- Passes a toy car's motor torque to a gear on the axle, which should turn at about 600 rpm when the motor turns at 2,900.
- Datum: front face of the motor, measured along its shaft.
- Shaft: plain steel, 2 mm, ending at 11.8 mm.
- Mating gear: 48 teeth, module 0.5, 20 degrees, 25.1 mm over the tips, 22.6 mm at the roots, teeth 0.66 mm thick on the 24 mm pitch circle. Its face lies from 9 to 11 mm and wanders 1 mm either way.
- Centres: 14.7 mm, varying from 14.45 to 14.95 mm.
- Free space along the shaft: 2.1 to 16 mm. The deck is 7.7 mm below the axis.
- Load: 3.5 mN m at stall, both directions; up to 3,600 rpm, dry.
- A child pushes it on with less than 80 N, and must not be able to push it too far.
- 20,000 a year.

A speed ratio of 4.8 against 48 teeth means 10 teeth. So few would be undercut at standard proportions, so the teeth are shifted outward: 6.3 mm over the tips and 0.87 mm thick on the 5 mm pitch circle. Tip-to-root clearance is 0.25 mm at 14.7 mm centres and just reaches zero at 14.45 mm.

At stall a tooth carries 3.5/2.5 = 1.4 N. Injection-moulded PA6 takes that, and wears well on the gear that turns faster.

The pinion is 7 mm long. Its seat is 5 mm deep and the shaft's end stops on the seat's floor, so it always sits from 6.8 to 13.8 mm and covers the gear's full travel of 8 to 12 mm.

The bore starts with a lead-in and a 2.05 mm guide that line it up by hand. Only the last 3.2 mm is tight, at 1.95 mm. I estimate a push of 70 N, to be tested. A 1 mm vent lets the trapped air out.

CAD program (build123d, mm):

```python
"""Pinion; z = 0 is its end toward the motor, 6.8 mm from the motor's front face."""

from math import acos, cos, degrees, hypot, radians, sin, tan
from build123d import *

MODULE, PRESSURE_ANGLE, TOOTH_DEPTH, ROOT_R = 0.5, 20, 1.25, 0.15
PINION_TEETH, PINION_TIP_D, PINION_TOOTH = 10, 6.3, 0.87  # shifted by 0.3 module; a tooth's thickness holds on the pitch circle
PINION_L, PINION_SEAT, PINION_VENT_D = 7, 5, 1  # the shaft's end stops on the floor of its seat
PRESS_BORE, GUIDE_BORE, LEAD_IN = 1.95, 2.05, 0.3
PRESS_LAND = 3.2
BOTTOM = (Align.CENTER, Align.CENTER, Align.MIN)


def polar(radius, angle):
    return radius * cos(radians(angle)), radius * sin(radians(angle))


def gear_outline(teeth, tip_d, thickness):
    """Involute teeth; the first points along +x."""
    pitch = MODULE * teeth / 2
    base, tip, root = pitch * cos(radians(PRESSURE_ANGLE)), tip_d / 2, tip_d / 2 - TOOTH_DEPTH
    foot = max(base, root)

    def half_angle(radius):
        roll, working = acos(base / radius), radians(PRESSURE_ANGLE)
        return degrees(thickness / (2 * pitch) + tan(working) - working - tan(roll) + roll)

    with BuildSketch(mode=Mode.PRIVATE) as tooth:
        with BuildLine():
            for side in (-1, 1):
                ThreePointArc([polar(r, side * half_angle(r)) for r in (foot, (foot + tip) / 2, tip)])
                Line([polar(r, side * half_angle(foot)) for r in (root - MODULE, foot)])
            Line(polar(tip, -half_angle(tip)), polar(tip, half_angle(tip)))
            Line(polar(root - MODULE, -half_angle(foot)), polar(root - MODULE, half_angle(foot)))
        make_face()
    with BuildSketch(mode=Mode.PRIVATE) as outline:
        Circle(root)
        with PolarLocations(0, teeth):
            add(tooth.sketch)
        fillet([v for v in outline.vertices() if hypot(v.X, v.Y) < root + 0.01], ROOT_R)
    return outline.sketch


def push_on_bore(length, land):
    """The bore for a 2 mm shaft: a lead-in, a loose guide, and at the far end a land that is 0.05 tight."""
    guide, tight = GUIDE_BORE / 2, PRESS_BORE / 2
    with BuildPart(mode=Mode.PRIVATE) as bore:
        with BuildSketch(Plane.XZ):
            Polygon((0, 0), (guide + LEAD_IN, 0), (guide, LEAD_IN), (guide, length - land - LEAD_IN), (tight, length - land), (tight, length),
                    (0, length), align=None)
        revolve(axis=Axis.Z)
    return bore.part


with BuildPart() as pinion:
    extrude(gear_outline(PINION_TEETH, PINION_TIP_D, PINION_TOOTH), PINION_L, dir=(0, 0, 1))
    add(push_on_bore(PINION_SEAT, PRESS_LAND), mode=Mode.SUBTRACT)
    Cylinder(PINION_VENT_D / 2, PINION_L, align=BOTTOM, mode=Mode.SUBTRACT)

result = pinion.part
```
